A clean-room door closes against a soft lip seal, and the seal needs something to sit on along each jamb. The jamb's opening is 1930 high from a flat sill to the head, where a similar strip runs across and must join without a gap. The frame is 40 deep. The shut leaf's inner face lies 30 behind the frame's outer face, and the leaf's edge is 5 from the jamb. The seal is 10 wide, starts level with the leaf's edge and works at a height of 7. It presses with only a few newtons. People pass through, so as little width as possible should be lost. Wiped with isopropanol; 2000 a year.

Between leaf and frame edge there are 10 mm, and the seal takes 7 of them. That leaves exactly 3 for the strip.

Its width follows from the seal: 5 of gap, 10 of seal and 1 to spare make 16. Two jambs then cost the doorway 32 mm.

The load is slight, so plain flat bar of 16 x 3 in stainless 304 is enough. It comes in stock lengths and only has to be sawn, with no fold or hole. The upper end is mitred at 45 degrees to meet the strip across the head, so the seal can turn the corner on an unbroken face. The lower end is square because it stands on the flat sill. The bar is 1930 long on its jamb side and is welded to the jamb.

CAD program (build123d, mm):

```python
"""Upright stop."""

from build123d import *

FRAME_H = 2000
FRAME_W = 35
REVEAL_H = FRAME_H - 2 * FRAME_W
STOP_W, STOP_T = 16, 3  # on jambs and head; the sill's top is flat


def mitred(section, length, ends=(-1, 1)):
    """Frame member along x with its long edge on y = 0 and those ends cut at 45 degrees."""
    with BuildPart() as member:
        extrude(Plane.YZ * section, length / 2 + 1, both=True)
        for end in (-1, 1):
            split(bisect_by=Plane((end * length / 2, 0, 0), z_dir=(-end, -1 if end in ends else 0, 0)))
    return member.part


length = REVEAL_H
ends = (1,)

with BuildSketch() as section:
    Rectangle(STOP_W, STOP_T, align=Align.MIN)

result = mitred(section.sketch, length, ends)
```
